Design the coldest block of a cryopump, which closes the lower end of a helium cylinder and passes about 5 W from the cold panels into the gas at under 20 K.

The datum is the end of the cylinder tube: stainless, 31.75 mm outside, furnace brazed, with 2.5 MPa inside and vacuum outside. The panels clamp to a flat face below it, at most 12 mm away. Their contact ring is 38 to 56 mm in diameter, with indium between, and four M5 screws on 47 mm, at 45° to the centrelines, reach 10 mm into your part.

A temperature sensor, 8 mm in diameter and 4 mm high, is held by an M3×10 screw and must be reached from above. A shield with a 70 mm hole is later passed over the whole block, so stay within 66 mm. Quantity: 300 a year.

Heat must cross this block with almost no temperature drop, so it is OFHC copper, turned from bar and tapped on the mill.

The tube stands on an 8 mm floor. Brazing leaves copper soft, but 2.5 MPa on that floor bends it to only about 12 MPa (1.24 × 2.5 × 15.9² / 8²).

A 38 mm collar carries the socket up to 30 mm, giving a 22 mm joint. The gas pushes with 1,980 N, which is 0.9 MPa of shear in the braze. The socket is 0.08 mm over the tube.

The flange is 60 mm across, covers the panels' contact ring and passes the shield with 5 mm all round. At 14 mm thick it holds the full 10 mm of screw. The sensor sits on top at 24.5 mm radius, between two panel screws, 1.5 mm from both collar and rim.

CAD program (build123d, mm):

```python
"""Second station. Z = 0 is the flat face for the panels; the end of the cylinder tube, the brief's datum, is at z = 8."""

from math import cos, radians, sin
from build123d import *

BORE2 = 30
TUBE2 = 31.75
STATION2_D = 60
FLOOR2 = 8
STATION2_PCD = 47
STATION_T = 14
STATION_H = 30
BRAZE_GAP = 0.08
SENSOR_R = 24.5


def polar(r, *angles):
    return [(r * cos(radians(a)), r * sin(radians(a))) for a in angles]


def circle_of(r, n, start=0):
    return polar(r, *[start + i * 360 / n for i in range(n)])


PANEL_SCREWS = circle_of(STATION2_PCD / 2, 4, 45)


def rod(d, z0, z1, mode=Mode.ADD):
    with Locations((0, 0, (z0 + z1) / 2)):
        Cylinder(d / 2, abs(z1 - z0), mode=mode)


def bore(d, z0, z1):
    rod(d, z0, z1, Mode.SUBTRACT)


def holes(places, d, z0, z1, plane=Plane.XY):
    with Locations(plane), Locations(*places):
        bore(d, z0, z1)


with BuildPart() as station:
    rod(STATION2_D, 0, STATION_T)
    rod(BORE2 + 8, 0, STATION_H)
    bore(TUBE2 + BRAZE_GAP, FLOOR2, STATION_H)
    holes(PANEL_SCREWS, 5, 0, STATION_T)
    holes([(SENSOR_R, 0)], 3, 0, STATION_T)

result = station.part
```
